- Holds the light source and sensor board of an optical encoder at the back of a motor.
- Datum: its seat in the rear bracket; heights run backward, angles from +x.
- Bracket: 45 mm locating bore, 2.8 deep; three M2 threads at 20 mm radius, at 30, 150 and 270 degrees.
- Turning hub: 11 mm through the middle, widening to 12.4 mm from height 6.7. Glass disc 26 mm, at 8.2 to 9.2.
- Sensor board: 44 mm, underside at 10.9. At 19.3 mm radius it has screw holes for M2 at 60, 180 and 300 degrees, and holes for 2 x 6 dowels at 90 and 330.
- LED: can 4.7 mm, flange 5.4 mm, 4.2 high, at 10.9 mm radius and 240 degrees, shining at the disc through a 0.2 mm mask that must stay 0.8 mm off the glass. Its two wires leave outward.
- Stray light must be kept off the disc.
- 20,000 a year.

Light source, disc and sensor must line up, so one piece locates the light source and the sensor, and the bracket's bore centres it with the shaft that carries the disc. It has slender posts and thin walls, which zinc die casting fills well. The outside diameter, threads and dowel holes are machined.

Five posts stand on a 1.8 mm base: three are tapped M2, two take the dowels that place the board. They are 4.2 mm at the top and thicken downward by 2 degrees of draft.

The LED sits in a tower 7.2 mm high. With the mask on top that makes 7.4, which leaves the 0.8 mm to the glass. Its flange rests on a ledge at 2.8, so the can ends 0.2 mm below the mask. Below the ledge is room for the pins, and a 3 mm slot leads the wires out.

A ring wall, 32 mm inside and 9 mm high, surrounds the disc to within 0.2 mm of its rear face and screens it from light. The wires' slot cuts through this wall too, and 1.9 mm stays open between wall and board; there the encoder's closed black cover has to keep outside light away. The wall also braces the tower. The 15 mm centre hole lets the hub go in afterwards.

The model, in build123d:

```python
"""Optics carrier."""

import functools
import math
from build123d import *

SLIP = 0.02  # a spigot's or shaft's play in its H7 bore
LEAD = 0.5  # how far the web that joins the tower to the shield runs into it
BREAK = 0.3  # lead-in chamfers of small pieces
PITCH = {2: 0.4, 2.5: 0.45, 3: 0.5, 4: 0.7, 5: 0.8, 6: 1.0}
CLEAR = {2: 2.4, 2.5: 2.9, 3: 3.4, 4: 4.5, 5: 5.5, 6: 6.6}
DRILL_POINT = 140
CORE_DRAFT = 2.0
FRAME_END, BRACKET_T = 51, 3.5
BRACKET_END = FRAME_END + BRACKET_T
OPTICS_D, OPTICS_HOLE_D, OPTICS_T = 45, 15, 1.8
SHIELD, SHIELD_H = (32, 34.8), 9
POST_R, POST_D, POST_ANGLE, POST_THREAD = 19.3, 4.2, 60, 5
BOARD_DOWEL = (2, 6)
BOARD_DOWEL_ANGLES = (90, 330)
BOARD_DOWEL_DEPTH = 4.5
OPTICS_SCREW_R, OPTICS_SCREW_ANGLE = 20, 30
TRACK_R, TRACK_ANGLE, TOWER_D, TOWER_H, FLEX_SLOT = 10.9, 240, 8.2, 7.2, (3, 20)  # the slot's width and end
LED_AT, LED_POCKET_D, LED_LEAD_ROOM_D = 2.8, 5.9, 4.4
ENCODER_BOARD_AT = 65.4


def polar(radius, angle):
    return radius * math.cos(math.radians(angle)), radius * math.sin(math.radians(angle))


def outline(corners):
    """A face through corners (x, y, radius)."""
    points = [Vector(*c[:2]) for c in corners]
    arcs = []
    for before, here, after, corner in zip(points[-1:] + points, points, points[1:] + points[:1], corners):
        radius = corner[2] if len(corner) > 2 else 0
        back, on = (before - here).normalized(), (after - here).normalized()
        half = math.radians(back.get_angle(on)) / 2
        run = radius / math.tan(half)
        crown = here + (back + on).normalized() * (radius / math.sin(half) - radius) if radius else None
        arcs.append((here + back * run, crown, here + on * run))
    edges = []
    for (start, crown, end), following in zip(arcs, arcs[1:] + arcs[:1]):
        if crown is not None:
            edges.append(Edge.make_three_point_arc(start, crown, end))
        edges.append(Edge.make_line(end, following[0]))
    face = Face(Wire(edges))
    return face if face.normal_at().Z > 0 else Face(Wire([e.reversed() for e in edges[::-1]]))


def chamfered(profile):
    """A turned profile (diameter, z, chamfer) as points (diameter, z); its two ends lie on faces."""
    points = []
    for k, (d, z, *chamfer) in enumerate(profile):
        if not chamfer:
            points.append((d, z))
            continue
        for d2, z2, *_ in (profile[k - 1], profile[(k + 1) % len(profile)]):
            share = chamfer[0] / math.hypot((d2 - d) / 2, z2 - z)
            points.append((d + (d2 - d) * share, z + (z2 - z) * share))
    return points


def half_section(profile):
    """The face that a closed turned profile encloses, ready to revolve about z."""
    return Face(Wire.make_polygon([(d / 2, 0, z) for d, z in chamfered(profile)]))


def drafted(height, angle):
    """What a diameter loses over that height."""
    return 2 * height * math.tan(math.radians(angle))


def drill_depth(size, thread):
    return thread + 3 * PITCH[size]


def tapped_hole(size, thread):
    """A blind tapped hole from z = 0 down, with its pilot and drill point."""
    core, depth = size - PITCH[size], drill_depth(size, thread)
    point = core / 2 / math.tan(math.radians(DRILL_POINT / 2))
    with BuildPart(mode=Mode.PRIVATE) as hole:
        revolve(half_section([(0, 0), (size, 0), (size, -thread), (core, -thread), (core, -depth), (0, -depth - point)]), Axis.Z)
    return hole.part


def rectangle(width, height, radius, x=0, y=0):
    return outline([(x + i * width / 2, y + j * height / 2, radius) for i, j in ((1, -1), (1, 1), (-1, 1), (-1, -1))])


POSTS = [polar(POST_R, POST_ANGLE + 120 * k) for k in range(3)]
OPTICS_SCREWS = [polar(OPTICS_SCREW_R, OPTICS_SCREW_ANGLE + 120 * k) for k in range(3)]
BOARD_DOWELS = [polar(POST_R, a) for a in BOARD_DOWEL_ANGLES]
LED_PLACE = polar(TRACK_R, TRACK_ANGLE)
POST_H = ENCODER_BOARD_AT - BRACKET_END


@functools.cache
def optics_carrier_body():
    """Base, light shield, the board's posts and the LED's tower, before the holes in the posts."""
    lean, tower = drafted(SHIELD_H, CORE_DRAFT) / 2, TOWER_D + drafted(TOWER_H, CORE_DRAFT)
    with BuildPart() as carrier:
        revolve(half_section([(OPTICS_HOLE_D, 0), (OPTICS_D - SLIP, 0, BREAK), (OPTICS_D - SLIP, OPTICS_T),
                              (SHIELD[1] + lean, OPTICS_T, BREAK), (SHIELD[1] - lean, SHIELD_H), (SHIELD[0] + lean, SHIELD_H),
                              (SHIELD[0] - lean, OPTICS_T, BREAK), (OPTICS_HOLE_D + 0.2, OPTICS_T)]), Axis.Z)
        with BuildSketch():
            with Locations(*POSTS, *BOARD_DOWELS):
                Circle((POST_D + drafted(POST_H, CORE_DRAFT)) / 2)
        extrude(amount=POST_H, taper=CORE_DRAFT)
        with BuildSketch():
            with Locations(Location(LED_PLACE, TRACK_ANGLE)):
                Circle(tower / 2)
                Rectangle(SHIELD[0] / 2 + LEAD - TRACK_R, tower, align=(Align.MIN, Align.CENTER))  # joins it to the shield
        extrude(amount=TOWER_H, taper=CORE_DRAFT)
        with Locations(*OPTICS_SCREWS):
            Cone(CLEAR[2] / 2, CLEAR[2] / 2 + 0.1, OPTICS_T, align=(Align.CENTER, Align.CENTER, Align.MIN), mode=Mode.SUBTRACT)
        # the LED's flange rests on a ledge; its pins hang in the room below, and its leads leave by a slot through base and shield
        for size, start, end in ((LED_LEAD_ROOM_D, 0, LED_AT), (LED_POCKET_D, LED_AT, TOWER_H)):
            with Locations((*LED_PLACE, start)):
                Cone(size / 2, (size + drafted(end - start, CORE_DRAFT)) / 2, end - start, align=(Align.CENTER, Align.CENTER, Align.MIN),
                     mode=Mode.SUBTRACT)
        width, end = FLEX_SLOT
        slot = rectangle(end - TRACK_R, width, 0.8, (end + TRACK_R) / 2).rotate(Axis.Z, TRACK_ANGLE)
        extrude(slot, SHIELD_H, taper=-CORE_DRAFT, mode=Mode.SUBTRACT)
    return carrier.part


with BuildPart() as carrier:
    add(optics_carrier_body())
    with Locations(*[(x, y, POST_H) for x, y in POSTS]):
        add(tapped_hole(2, POST_THREAD), mode=Mode.SUBTRACT)
    with Locations(*[(x, y, POST_H) for x, y in BOARD_DOWELS]):
        Hole(BOARD_DOWEL[0] / 2, BOARD_DOWEL_DEPTH)

result = carrier.part
```
